A key duplicating machine presses a pattern key against a fixed stylus. If the stylus is set too far forward, the vise jaws could strike it. A roller under the stylus meets the carriage first.

- The roller turns on a bronze bush of 8.96 mm diameter, 11.2 mm long between its flange and the stylus. The axis is upright, 6.8 mm behind the stylus tip.
- It meets a machined edge on the carriage that stands 0.2 mm proud of the jaws and touches the lowest 4 mm of the roller.
- The jaws must stop at least 0.2 mm short of the stylus tip.
- In normal use the carriage edge stops 0.5 mm short of the tip, and the roller must not touch it.
- While they touch, the carriage slides sideways by up to 40 mm.
- Worst force 330 N; brass chips; 400 a year.

The diameter decides whether this works. At 14 mm the roller's front stands 0.2 mm ahead of the stylus tip. The carriage edge meets it there, and the jaws, 0.2 mm further back, stop 0.4 mm short of the tip. In normal use the edge stays 0.3 mm clear of the roller. A diameter of 14.6 mm would already touch.

It is a plain ring, turned from C45 bar. The 9 mm bore runs on the bush with 0.04 mm of play, and the length of 11 mm leaves 0.2 mm end play, so tightening the bush does not clamp the roller. The wall is 2.5 mm. At 330 N the mean pressure on the bush is 330 / (9 x 11) = 3.3 MPa. But the carriage presses only on the lowest 4 mm, so the force acts 2 mm from the roller's lower end and the bush carries it over about 3 x 2 = 6 mm there. The pressure peaks at 2 x 330 / (9 x 6) = 12 MPa, which bronze still carries at this slow turning.

Both outer edges have a 0.5 mm chamfer, so the roller does not score the carriage edge as it passes.

CAD program (CadQuery, mm):

```python
"""Guide roller."""

import cadquery as cq

ROLLER_D, ROLLER_L, ROLLER_BORE = 14, 11, 9

result = (
    cq.Workplane("XY")
    .circle(ROLLER_D / 2)
    .extrude(ROLLER_L)
    .faces("<Z or >Z")
    .edges()
    .chamfer(0.5)
    .cut(cq.Workplane("XY").circle(ROLLER_BORE / 2).extrude(ROLLER_L))
)
```
